Ten magnets, each 8.4 mm wide, 8 mm long and 2.2 mm thick, must be carried round a motor shaft at up to 5,000 rpm and close their magnetic circuit. The stator's bore is 36 mm. Take the end of a spacer, 10 mm across, as datum: the stator runs from 5.3 mm ahead of it to 0.7 mm behind. A fixed bearing hub, 24 mm across, ends 0.8 mm ahead. A circuit board with a 17 mm hole starts 4.2 mm behind and reads the magnets' rear ends, and a cover closes the space 8.5 mm behind. The shaft is 7.02 mm there and ends 6.7 mm behind the datum. Peak torque is 0.31 N m. The motor space is dry; 2,000 are needed a year.

The yoke has to conduct flux and be cheap to cut, so it is free-cutting steel, turned and reamed from bar. Ten flats are milled, 30.6 mm across, which puts the magnets' crowns on 35 mm and leaves an air gap of 0.5 mm.

The front is a cup, 26 mm inside and 6.3 mm deep, that reaches over the bearing hub with 1 mm all round. This saves length and centres the magnets on the stator. The wall under each flat is 2.3 mm. A lip 0.4 mm wide behind the flats stops the magnets when they are bonded.

At full speed a 1 g magnet pulls with about 4.5 N on some 67 mm² of glue, which is little.

The rear hub is 13 mm across and passes through the board's hole. Its 7 mm bore grips for about 6 mm. Even at 50 MPa of contact pressure and a friction of 0.12 it holds about 2.8 N m, nine times the peak.

The model, in OpenSCAD:

```openscad
/*
Rotor yoke.

z runs from the cup's mouth to the rear; the datum, the spacer's end, meets the cup's floor at z = 6.3.
*/

$fn = 96;
eps = 0.01;

LEAD_IN = 0.3;  // chamfer on seats, pilots and edges
POLES = 10;
MAGNET_L = 8;
MAGNET_SEAT = 15.3;
YOKE_D = 32.4;
YOKE_ID = 26;
YOKE_CUP = 6.3;
YOKE_LIP = 0.4;
YOKE_HUB_D = 13;
YOKE_L = 13;
YOKE_BORE = 7;

// [diameter, z, corner]: a chamfer if positive, a fillet radius if negative, sharp if 0
YOKE_OUTSIDE = [
    [YOKE_D, 0, 0],
    [YOKE_D, MAGNET_L + YOKE_LIP, 0],
    [YOKE_HUB_D, MAGNET_L + YOKE_LIP, -0.4],
    [YOKE_HUB_D, YOKE_L, LEAD_IN]
];
YOKE_INSIDE = [
    [YOKE_ID, 0, LEAD_IN],
    [YOKE_ID, YOKE_CUP, -0.4],
    [YOKE_BORE, YOKE_CUP, LEAD_IN],
    [YOKE_BORE, YOKE_L, 0]
];

function reverse(list) = [for (i = [len(list) - 1 : -1 : 0]) list[i]];
function point(row) = [row[0] / 2, row[1]];
function unit(v) = v / norm(v);

// The points of a square corner at p, with u and v the directions to its neighbours.
function corner(p, u, v, size) =
    size == 0 ? [p] :
    size > 0 ? [p + size * u, p + size * v] :
    [for (a = [0 : 7.5 : 90]) p - size * ((1 - sin(a)) * u + (1 - cos(a)) * v)];

// The sketch to revolve, from a closed turned outline.
module half_section(outline) {
    n = len(outline);
    polygon([
        for (i = [0 : n - 1])
            let (
                p = point(outline[i]),
                u = unit(point(outline[(i + n - 1) % n]) - p),
                v = unit(point(outline[(i + 1) % n]) - p)
            )
            each corner(p, u, v, outline[i][2])
    ]);
}

difference() {
    rotate_extrude()
        half_section(concat(YOKE_OUTSIDE, reverse(YOKE_INSIDE)));

    // a flat for each magnet
    translate([0, 0, -eps])
        linear_extrude(MAGNET_L + eps)
            difference() {
                circle(YOKE_D);
                rotate(180 / POLES)
                    circle(MAGNET_SEAT / cos(180 / POLES), $fn = POLES);
            }
}
```
